Give a toy robot's leg a mechanical-looking knee joint on its outer side; the real leg doesn't bend. The leg is flat there, with a 2.7 mm hole as the datum. Ribbed ornamental hoses end 12.3 mm above and 12.3 mm below the hole, and the new piece should seem to clamp them. When the arm hangs straight, its claw swings past 4.4 mm from the leg's face and mustn't touch. Both legs use the same piece, so 200,000 are made a year. It is knocked about on floors.

The passing claw limits the height. I make the round cap 3.4 mm high with beads 0.15 mm above that, which leaves about 0.85 mm.

The cap is 18 mm across, with its sides sloping 8° and a 1.4 mm round at the top. Sixteen small beads round the rim suggest a bearing. Under it lies a plate of 10 × 24 mm, 2.4 mm thick, whose ends stop 0.3 mm short of the hoses, so it reads as their clamp. Plate and cap are one piece, injection moulded in white ABS.

Left solid, the cap would sink in the middle, so its back is hollowed to a 1.5 mm face. A 2.6 mm peg stands in the hollow and reaches 2.2 mm into the leg. A solid peg would be 1.7 times as thick as the face it stands on, and the middle could still sink and show. So the peg has a 1.2 mm bore, 4.1 mm deep from its tip to the floor of the hollow and narrowing by 1° a side; that leaves it a wall of 0.7 to 0.8 mm, about half the face. The flat back round the hollow takes the cement. The piece is symmetric, so it fits either leg.

The part in build123d (millimetres):

```python
"""Knee cap."""

import math
from functools import cache
from build123d import *

TOP = Plane.XY
ORIGIN = (0, 0)
WALL = 1.5
DRAFT = 1
LEAD_IN = 0.3
PEG_D, PEG_L, PEG_BORE = 2.6, 2.2, 1.2  # bored, so that the face doesn't sink over the peg
KNEE_CAP_D = 18
KNEE_CAP_H = 3.4
KNEE_CLAMP = (10, 24)
KNEE_CLAMP_H = 2.4
KNEE_BEADS, KNEE_BEAD_D, KNEE_BEAD_R, KNEE_BEAD_RISE = 16, 1.6, 7.4, 0.15


def oblong(width, height, radius=0, at=ORIGIN):
    return [(at[0] + i * width / 2, at[1] + j * height / 2, radius) for i, j in ((1, -1), (1, 1), (-1, 1), (-1, -1))]


def outline(corners, inset=0):
    """A flat face through corners (u, v, radius), moved inward by inset."""
    if sum(a[0] * b[1] - b[0] * a[1] for a, b in zip(corners, corners[1:] + corners[:1])) < 0:
        corners = corners[::-1]
    points = [Vector(*corner[:2]) for corner in corners]
    turns = []
    for k, corner in enumerate(corners):
        come, go = (points[k] - points[k - 1]).normalized(), (points[(k + 1) % len(points)] - points[k]).normalized()
        point = points[k] + Vector(-come.Y - go.Y, come.X + go.X) * (inset / (1 + come.dot(go)))
        if len(corner) < 3 or not corner[2]:
            turns.append([point])
            continue
        radius = max(corner[2] - math.copysign(1, come.cross(go).Z) * inset, min(corner[2], 0.45))
        half_turn = math.radians(come.get_angle(go)) / 2
        middle = point + (go - come).normalized() * (radius / math.cos(half_turn) - radius)
        turns.append([point - come * radius * math.tan(half_turn), middle, point + go * radius * math.tan(half_turn)])
    edges = []
    for before, turn in zip(turns[-1:] + turns, turns):
        edges.append(Edge.make_line(before[-1], turn[0]))
        if len(turn) == 3:
            edges.append(Edge.make_three_point_arc(*turn))
    return Face(Wire(edges))


def disc(diameter, at=ORIGIN):
    return Face(Wire.make_circle(diameter / 2, Plane((*at, 0))))


def prism(plane, face, start, end, draft=DRAFT, edge=0):
    """A face drawn out from one depth to another, narrowing by draft, its far edge rounded."""
    if end < start:
        plane, face, start, end = Plane(plane.origin, plane.x_dir, -plane.z_dir), face.mirror(Plane.XZ), -start, -end
    face, way = face if face.normal_at().Z > 0 else -face, (0, 0, end - start)
    solid = Solid.extrude_taper(face, way, draft) if draft else Solid.extrude(face, way)
    if edge:
        solid = solid.fillet(edge, solid.faces().sort_by(Axis.Z)[-1].edges())
    return solid.moved(plane.offset(start).location)


def turned(plane, at, profile):
    """A round body from its profile (radius, depth, corner radius), which starts and ends on the axis or is closed."""
    upright = Plane(plane.from_local_coords((*at, 0)), plane.y_dir, plane.x_dir)
    return Solid.revolve(outline(profile).moved(upright.location), 360, Axis(upright.origin, plane.z_dir))


def cut(*tools):
    add(list(tools), mode=Mode.SUBTRACT)


def peg(plane, at, root, tip, diameter=PEG_D):
    side, r = math.copysign(1, tip - root), diameter / 2
    return turned(plane, at, [(0, root), (r, root), (r, tip - side * LEAD_IN), (r - LEAD_IN, tip), (0, tip)])


@cache
def make_knee_cap():
    with BuildPart() as cap:
        add(prism(TOP, disc(KNEE_CAP_D), 0, KNEE_CAP_H, 8, 1.4))
        add(prism(TOP, outline(oblong(*KNEE_CLAMP, 1.2)), 0, KNEE_CLAMP_H, 3, 0.6))
        with PolarLocations(KNEE_BEAD_R, KNEE_BEADS):
            add(prism(TOP, disc(KNEE_BEAD_D), KNEE_CAP_H - 2, KNEE_CAP_H + KNEE_BEAD_RISE, 3, 0.5))
        cut(prism(TOP, disc(KNEE_CAP_D - 2 * WALL - 0.4), 0, KNEE_CAP_H - WALL, 8))
        add(peg(TOP, ORIGIN, KNEE_CAP_H - 1, -PEG_L))
        cut(prism(TOP, disc(PEG_BORE), -PEG_L, KNEE_CAP_H - WALL))
    return cap.part


result = make_knee_cap()
```
